A track robot carries its battery under a flat aluminium deck. This part holds it there and comes out downward with it. Positions are from the battery's centre, x across and y along the robot.

- Battery: 170 (x) × 140 (y) × 58 mm, 2.8 kg.
- Foam: 1.4 mm on each of the four sides, centred 12 mm above the battery's underside; 4 mm between battery and deck.
- Deck: M4 threads at x ±96, y ±40.
- Two leads leave the +y end at x −75 and −61, 15 and 25 mm above the battery's underside.
- Everything must pass a hatch opening at x ±102, y −75 to 101, with 6 mm corner radii.
- The hatch's frame lies 66 mm below the deck.
- End impacts reach 32 m/s² along y.
- 120 a year.

At this volume a laser-cut and bent sheet needs no tool of its own. I use 2 mm aluminium 5052-H32, which takes an inside bend radius of 2 mm, and tumble it to take off sharp edges.

Across the robot it is a hat: a floor, two walls and two flanges under the deck. Its height is 58 + 4 + 2 = 64 mm, so it clears the hatch's frame by 2 mm. The flanges reach x ±101 and pass the opening with 1 mm a side. Four 4.5 mm holes take the M4 screws.

A 22 mm lip at each end stops the battery sliding. An impact puts 2.8 × 32 = 90 N on it; 12 mm above the floor that gives 90 × 12 / 67 = 16 MPa at the bend. The lips are only 100 mm wide, which leaves the leads free at x −61 and −75. The open corners also clear the hatch's radii.

CAD program (build123d, mm):

```python
"""Battery tray. z = 0 is the underside of its floor, 31 mm below the battery's centre; z points up to the deck."""

from build123d import *

def four(x, y, cx=0, cy=0):
    return [(cx + i * x, cy + j * y) for j in (-1, 1) for i in (-1, 1)]


CLEAR = {2: 2.4, 2.5: 2.9, 3: 3.4, 4: 4.5, 5: 5.5, 6: 6.6, 8: 9, 10: 11}
BATTERY_W = 170
BATTERY_L = 140
BATTERY_H = 58
PAD_SQUEEZED = 4
TRAY_T, TRAY_L, TRAY_LIP_W, TRAY_LIP_H, TRAY_FLANGE, TRAY_HOLES = 2, 120, 100, 22, 101, four(96, 40)
STRIP_SQUEEZED = 1.4
TRAY_H = BATTERY_H + PAD_SQUEEZED + TRAY_T
DOWN = (Align.CENTER, Align.CENTER, Align.MAX)


def level(z, looks=1):
    return Plane(origin=(0, 0, z), x_dir=(looks, 0, 0), z_dir=(0, 0, looks))


def holes(plane, points, d, depth):
    with Locations(plane), Locations(*points):
        Cylinder(d / 2, depth, align=DOWN, mode=Mode.SUBTRACT)


TRAY_SIDE, TRAY_END = BATTERY_W / 2 + STRIP_SQUEEZED + TRAY_T, BATTERY_L / 2 + STRIP_SQUEEZED + TRAY_T

t, side, end = TRAY_T, TRAY_SIDE, TRAY_END
hat = [(side, 0), (side, TRAY_H - t), (TRAY_FLANGE, TRAY_H - t), (TRAY_FLANGE, TRAY_H), (side - t, TRAY_H), (side - t, t)]
lips = [(end, 0), (end, TRAY_LIP_H), (end - t, TRAY_LIP_H), (end - t, t)]
with BuildPart() as tray:
    for plane, half, width, radii in ((Plane.XZ, hat, TRAY_L, {0: 2 * t, 1: t, 4: 2 * t, 5: t}), (Plane.YZ, lips, TRAY_LIP_W, {0: 2 * t, 3: t})):
        with BuildSketch(plane) as section:
            Polygon(*half, *[(-u, z) for u, z in half[::-1]], align=None)
            for k, radius in radii.items():
                fillet([section.vertices().sort_by_distance((s * half[k][0], half[k][1]))[0] for s in (-1, 1)], radius)
        extrude(amount=width / 2, both=True)
    holes(level(TRAY_H), TRAY_HOLES, CLEAR[4], t)

result = tray.part
```
